- Job: swing a dividing head's worm carrier through 40° by hand and hold it at either end by a sprung plunger.
- Carrier: a 63.98 mm seat, 30 mm long, between a 74 mm flange and the next part. The lever's angle on it must be adjustable, since the mesh is reset as the teeth wear.
- Plunger: parallel to the carrier's axis and 82 mm from it. With the worm in mesh it lies level with the axis and forward of it; to release the worm it swings down. It has an 11.95 mm collar towards the housing and a 7.95 mm neck outward. Its spring needs 10.5 mm between collar and lever; the grip on the neck rests on the lever's outer face, 13.5 mm from the spring's seat on the collar.
- Load at the plunger: 35 N sideways.
- A screen hood lies 43 mm above the carrier's axis, from 32 to 94 mm forward of it.
- Oily hands. Build 200 a year.

The lever must grip a round seat at any angle, so it clamps instead of using a key. The torque to hold is small: 35 N × 82 mm = 2.9 N m, and one M6 screw closes the ring.

It is milled from 18 mm 6061 plate, which at 200 a year needs no casting pattern. The ring round the 64 mm bore is 6 mm thick, thin enough to close on the 0.02 mm of play.

The 4 mm slit runs out from the bore, then turns down and leaves through the lower edge. This frees a short jaw for the screw to pull up, while the plunger's end stays whole. Between slit and spring bore 5 mm of metal remains.

The spring bore is 12 mm wide and 15 mm deep from the inner face. It leaves a 3 mm floor with an 8 mm hole, so collar and neck guide the plunger at two places. The arm's top stays below 38 mm, clear of the hood.

The part in FreeCAD (millimetres):

```python
"""Lever."""

from math import cos, radians, sin, tan
import FreeCAD as App
import Part
from FreeCAD import Vector

LEVER_T = 18
LEVER_R = 38
LEVER_BORE = 64
PLUNGER_U, CLAMP_U, SLIT_V, SLIT_U, SLIT_W = 82, 60, 8, 69, 4
PLUNGER_NECK = 8
SPRING_BORE = 12
SPRING_DEEP = 15


def polar(r, angle):
    return Vector(r * cos(radians(angle)), r * sin(radians(angle)), 0)


def fillet_polyline(points, radii):
    """The edges of an open polyline, with a radius at each inner corner."""
    edges = []
    start = points[0]
    for before, corner, after, r in zip(points, points[1:], points[2:], radii):
        u = (before - corner).normalize()
        v = (after - corner).normalize()
        half = u.getAngle(v) / 2
        inward = (u + v).normalize()
        first = corner + u * (r / tan(half))
        middle = corner + inward * (r / sin(half) - r)
        last = corner + v * (r / tan(half))
        edges.append(Part.LineSegment(start, first).toShape())
        edges.append(Part.Arc(first, middle, last).toShape())
        start = last
    edges.append(Part.LineSegment(start, points[-1]).toShape())
    return edges


def lever_outline():
    knee, heel = polar(LEVER_R, 80) + polar(64, -10), polar(LEVER_R, -60) + polar(44, 30)
    points = [polar(LEVER_R, -60), heel, Vector(PLUNGER_U + 4, heel.y, 0), Vector(PLUNGER_U + 14, 0, 0), knee, polar(LEVER_R, 80)]
    edges = fillet_polyline(points, (10, 5, 5, 5))
    edges.append(Part.Arc(polar(LEVER_R, 80), polar(LEVER_R, 190), polar(LEVER_R, 300)).toShape())
    return Part.Face(Part.Wire(edges))


def slit_outline():
    """The slit along SLIT, round on the outside of its bend."""
    start, bend, end = SLIT
    x, y = Vector(SLIT_W / 2, 0, 0), Vector(0, SLIT_W / 2, 0)
    sides = Part.makePolygon([bend + x, end + x, end - x, bend - x - y, start - y, start + y, bend + y])
    corner = Part.Arc(bend + y, bend + polar(SLIT_W / 2, 45), bend + x).toShape()
    return Part.Face(Part.Wire(sides.Edges + [corner]))


SLIT = [Vector(LEVER_BORE / 2 - 5, SLIT_V, 0), Vector(SLIT_U, SLIT_V, 0), Vector(SLIT_U, -18, 0)]
CLAMP_SEAT = 20

lever = lever_outline().extrude(Vector(0, 0, LEVER_T))
lever = lever.cut(Part.makeCylinder(LEVER_BORE / 2, LEVER_T))
lever = lever.cut(slit_outline().extrude(Vector(0, 0, LEVER_T)))

# plunger and its spring, from the inner face at z = 0
plunger = Vector(PLUNGER_U, 0, 0)
lever = lever.cut(Part.makeCylinder(SPRING_BORE / 2, SPRING_DEEP, plunger))
lever = lever.cut(Part.makeCylinder(PLUNGER_NECK / 2, LEVER_T, plunger))

# clamp screw along y: head, clearance down to the slit, thread beyond it
for diameter, low in ((11, CLAMP_SEAT), (6.6, SLIT_V), (6, CLAMP_SEAT - 40)):
    at = Vector(CLAMP_U, low, LEVER_T / 2)
    lever = lever.cut(Part.makeCylinder(diameter / 2, CLAMP_SEAT + 20 - low, at, Vector(0, 1, 0)))

result = lever.removeSplitter()
Part.show(result)
```
